This part is the turning deck of a robot boom. Datum is the turning axis, x sideways, y rearward.

Below it is a slewing ring with a 104 to 128 mm face and eight M5 threads on a 116 mm circle, the first at 22.5°. Fixed bolt heads circle at 78 mm radius, 5 mm under the deck. A slip ring with a 44 mm flange stands in the middle, its screws on a 35 mm circle.

On top stand two feet, 78 × 104 mm, centred at (±77, −18). Their M8 holes are at (±92, 1) and (±92, −37), their M5 holes at (±53.6, 22.2) and (±53.6, −58.2). A drive mount needs M5 at about (−59, 105) and (−109, 57), a panel M3 at (±22, 115), and a home switch an M4 thread at (56, 56).

The boom tips forward with about 90 Nm. Dry use; ten a year.

Everything here is a hole pattern in one plane, so I laser-cut it from 4 mm 6061-T6 plate, then drill, countersink and tap. It is tumbled and painted.

The far corner of a foot lies 136 mm from the axis. A diameter of 280 mm therefore carries both feet whole.

Six M5 screws reach the slewing ring: four at (±22.2, ±53.6) and two through the feet. The ring's threads at (±53.6, −22.2) lie under the feet and stay empty. The other M5 hole of each foot lies over the fixed bolt heads, where a 5 mm cap head would leave no gap. Those two holes are countersunk from below; the sink is 2.9 mm deep, which 4 mm plate can hold.

The 46 mm bore passes over the slip ring's flange with 1 mm to spare all round, and leaves its screws within reach.

The part in FreeCAD (millimetres):

```python
"""Disc."""

import FreeCAD as App
import Part
from FreeCAD import Vector
from math import acos, cos, degrees, pi, radians, sin, sqrt

CLEAR = {2.5: 2.9, 3: 3.4, 4: 4.5, 5: 5.5, 6: 6.6, 8: 8.4}
SUNK = {3: 6.7, 4: 9, 5: 11.2}  # countersinks for ISO 10642
SIDES = (1, -1)
SPROCKET_TEETH = 100
CHAIN_PITCH = 6
CHAIN_LINKS, DRIVE_TEETH, DRIVE_AZIMUTH = 120, 15, 121  # the chain wraps 122 degrees of the drive sprocket
SLEW_CLAMPS = [(27, -38), (-23, -86)]
HUB_PCD = 116
DISC_D, DISC_T, DISC_BORE = 280, 4, 46
HOME_R = 79
HOME_AZIMUTH = 45
FOOT_X = 77
FOOT_Y = -18
FOOT_BOLTS = [(15, -19), (15, 19)]
SENSOR_D = 4
DECK_PANEL_Y = 68
DECK_PANEL_SCREWS = [(47, -22), (47, 22)]


def polar(r, angle):
    return r * cos(radians(angle)), r * sin(radians(angle))


def circle_of(pcd, count, first=0):
    return [polar(pcd / 2, first + 360 * k / count) for k in range(count)]


def pitch_radius(teeth):
    return CHAIN_PITCH / 2 / sin(pi / teeth)


def chain_run(centres):
    """Half the angle of wrap on the drive sprocket, and the links that lie on it, on one strand and on the large sprocket."""
    step = pitch_radius(SPROCKET_TEETH) - pitch_radius(DRIVE_TEETH)
    wrap = degrees(acos(step / centres))
    return wrap, DRIVE_TEETH * wrap / 180, sqrt(centres**2 - step**2) / CHAIN_PITCH, SPROCKET_TEETH * (1 - wrap / 180)


def chain_centres():
    """The centre distance at which the chain is taut."""
    low, high = pitch_radius(SPROCKET_TEETH), DISC_D
    while high - low > 1e-6:
        _, small, strand, large = chain_run(middle := (low + high) / 2)
        low, high = (middle, high) if small + 2 * strand + large < CHAIN_LINKS else (low, middle)
    return low


DRIVE_R = chain_centres()
SLEW_AXIS, SLEW_HOME = polar(DRIVE_R, DRIVE_AZIMUTH), polar(HOME_R, HOME_AZIMUTH)
deck_panel = App.Placement(Vector(0, DECK_PANEL_Y, 0), App.Rotation(Vector(0, 0, 1), 90))
HUB_HOLES = circle_of(HUB_PCD, 8, 22.5)
DISC_SCREWS = [(x, y) for x, y in HUB_HOLES if abs(x) < abs(y)]  # the ring's holes at (±53.6, -22.2) lie under the feet and stay empty
FOOT_SCREWS = [(HUB_HOLES[0][0] - FOOT_X, side * (FOOT_Y - HUB_HOLES[0][1])) for side in SIDES]  # the rear one reaches the slewing ring


def on_feet(*points):
    return [(side * (FOOT_X + x), FOOT_Y + y) for side in SIDES for x, y in points]


def holes(diameter, points):
    """Cutters for through holes at the points."""
    return [Part.makeCylinder(diameter / 2, DISC_T + 2, Vector(x, y, -1)) for x, y in points]


disc = Part.makeCylinder(DISC_D / 2, DISC_T)
cutters = holes(DISC_BORE, [(0, 0)])  # passes the slip ring
cutters += holes(CLEAR[5], DISC_SCREWS + on_feet(*FOOT_SCREWS))
sinks = [  # sunk to pass over the fixed ring
    Part.makeCone(SUNK[5] / 2, CLEAR[5] / 2, (SUNK[5] - CLEAR[5]) / 2, Vector(x, y, 0))
    for x, y in on_feet(FOOT_SCREWS[0])
]
cutters += holes(CLEAR[5], [(SLEW_AXIS[0] + x, SLEW_AXIS[1] + y) for x, y in SLEW_CLAMPS])
cutters += holes(CLEAR[8], on_feet(*FOOT_BOLTS))
panel_screws = [deck_panel.multVec(Vector(x, y, 0)) for x, y in DECK_PANEL_SCREWS]
cutters += holes(3, [(p.x, p.y) for p in panel_screws])  # M3
cutters += holes(SENSOR_D, [SLEW_HOME])  # M4 for the home switch

result = disc.cut(cutters).cut(sinks)
Part.show(result)
```
